We need the single link between the two rims of a pair of metal sunglasses, 3,000 a year. Nothing else joins the rims.

Measure from the mid-plane between the lenses. The bar meets each rim at a point 11.6 mm to the side, on the rim's upper inner corner. There the rim's outer edge is an arc of 7.8 mm radius, and its surface faces up and 25 degrees toward the middle. The rims are 2.6 mm deep, front to back. Going toward the wearer, each corner's surface there turns 10 degrees outward and sinks 8 degrees.

When the glasses are put on, each temple end is pulled outward with 1 N, 135 mm behind the bar and 35 mm below it. The bar must not take a set. It will be joined to titanium rims, shows at the brow, and lives with sweat and sunscreen. Keep it slim.

The two outward pulls balance through this bar, so it carries their full moment: 1 N at 135 mm behind and 35 mm below gives 139 N·mm. A 2 mm round bar has a section modulus of 0.785 mm³ and sees 178 MPa. Grade 2 titanium yields at 275 MPa, welds to the rims and resists sweat. At 1.5 mm the stress would be 420 MPa; 2 mm is still slim and keeps about half as much again in hand.

The bar is cut from round wire, 27 mm long. A square-cut end would touch the rim's curved corner only at a point on its lower edge. Each end is therefore coped with a 7.8 mm radius, along the corner's surface, and beds on the rim for a close weld. The cope slants under the bar, which leaves about 20 mm of length on the underside. The full length stops the upper ends at about 0.3 mm thick at the crown instead of letting them run out to a long feather.

CAD program (CadQuery, mm):

```python
"""Top bar.

The origin is the middle of the bar's axis, on the mid-plane between the lenses; x runs sideways, y toward the wearer.
The bar is drawn rolled about x, so that its hollows run level; as worn, they sink 8 degrees toward the wearer.
"""

from math import atan2, degrees, sin, tan
import cadquery as cq

LENS_R, LENS_T = 88, 1.8  # front radius and thickness
MID_R = LENS_R - LENS_T / 2  # the sphere on which bevel and groove lie
LENS_AT = (34.9, 0, 21.2)
WRAP, TILT = 5, 6
RIM_CORNERS = [(14.9, 21.4), (-28.7, 21.9), (-27.7, 7.2)]  # the upper inner corner between its neighbours
CORNER_R = 8  # in the flat
BAR_D, BAR_L, BAR_AT = 2, 27, (0, 1.2, 41.7)
COPE_AT = 0.28  # the middle of the bar's seat, as a share of the rim's corner
SPHERE_CENTRE = cq.Vector(0, 0, -MID_R)


def on_sphere(p):
    """Wraps a flat point onto the lens's sphere, so that tangent arcs stay tangent arcs."""
    k = 1 / (1 + (p.Length / (2 * MID_R)) ** 2)
    return cq.Vector(k * p.x, k * p.y, 2 * MID_R * (k - 1))


def rim_corner():
    """The arc of the rim's outer edge at the upper inner corner."""
    before, corner, after = [cq.Vector(x, y, 0) for x, y in RIM_CORNERS]
    u, v = (before - corner).normalized(), (after - corner).normalized()
    half = u.getAngle(v) / 2
    start = corner + u * (CORNER_R / tan(half))
    middle = corner + (u + v).normalized() * (CORNER_R / sin(half) - CORNER_R)
    end = corner + v * (CORNER_R / tan(half))
    return cq.Edge.makeThreePointArc(on_sphere(start), on_sphere(middle), on_sphere(end))


def rim_station(arc, t=0):
    """Across the rim wire: x outward, y toward the wearer, z along the wire."""
    point, along = arc.positionAt(t), arc.tangentAt(t)
    return cq.Plane(origin=point, xDir=along.cross(point - SPHERE_CENTRE), normal=along)


LENS_PLACE = (
    cq.Location(LENS_AT, (1, 0, 0), TILT)
    * cq.Location((0, 0, 0), (0, 0, 1), WRAP)
    * cq.Location((0, 0, 0), (1, 0, 0), 90)
)
CORNER = rim_corner()  # the upper inner corner, on which the top bar lies
SEAT = cq.Plane(LENS_PLACE * rim_station(CORNER, COPE_AT).location)
BAR_PLACE = cq.Location(BAR_AT, (1, 0, 0), degrees(atan2(SEAT.yDir.z, SEAT.yDir.y)))
COPE = cq.Plane(
    BAR_PLACE.inverse * SEAT.location * cq.Location((-CORNER.radius(), 0, 0), (1, 0, 0), -90)
)  # z is the axis of the bar's hollow end

hollow = cq.Workplane(COPE).cylinder(4 * BAR_D, CORNER.radius())
bar = (
    cq.Workplane("YZ")
    .cylinder(BAR_L, BAR_D / 2)
    .cut(hollow)
    .cut(hollow.mirror("YZ"))
)

result = bar
```
